A vibrating hopper throws its chute forward and up at 20°, against a reaction mass that should have its centre near the same line. Seen from the side, x runs to the rear and z up from the deck. The line passes (-8, 164) and falls to the rear; the mass weighs 3.45 kg, centred at (0, 72), much too low. Two equal weights, one on each side, are to correct this. They lie against a steel bar 60 mm wide, which spans z = 45 to 80 and ends near x = 80. A magnet's gap at x = 41 to 42 must stay open to a feeler from the side, the chute's underside is at z = 162, and a plate at z = 130 to 140 stands 30 mm from one side of the bar. The drive runs at 50 Hz in a dry hall; 240 weights are needed a year.

The weight must go up and back, so it is a block that is held at one lower corner: 90 mm long, 105 high and 25 thick, from x = 44 to 134 and z = 48 to 153. It starts 2 mm behind the magnet's gap, ends 9 mm under the chute and stays 5 mm off the plate beside it.

Steel is the cheap way to put mass in that room: each block weighs 1.84 kg. Two of them, centred at (89, 100), move the common centre from (0, 72) to about (46, 87). Its distance from the line of throw falls from some 85 to 55 mm. That is better, not perfect; chute and plate leave little room for more.

Flat bar is sawn to length and drilled with two 6.6 mm holes, 15 mm apart at x = 53, where the bar behind has full depth for M6 threads. Both sides use the same piece.

The part in CadQuery (millimetres):

```python
"""Counterweight."""

import cadquery as cq

CLEAR = {3: 3.4, 4: 4.5, 5: 5.5, 6: 6.6, 8: 9, 12: 13.5}

COUNTERWEIGHT, COUNTERWEIGHT_T, COUNTERWEIGHT_SCREWS = (44, 134, 48, 153), 25, [(53, 56), (53, 71)]  # behind the magnet's gap, which stays open to a feeler


def make_counterweight():
    x0, x1, z0, z1 = COUNTERWEIGHT
    return (
        cq.Workplane("XZ")
        .moveTo((x0 + x1) / 2, (z0 + z1) / 2)
        .rect(x1 - x0, z1 - z0)
        .pushPoints(COUNTERWEIGHT_SCREWS)
        .circle(CLEAR[6] / 2)
        .extrude(-COUNTERWEIGHT_T)
    )


result = make_counterweight()
```
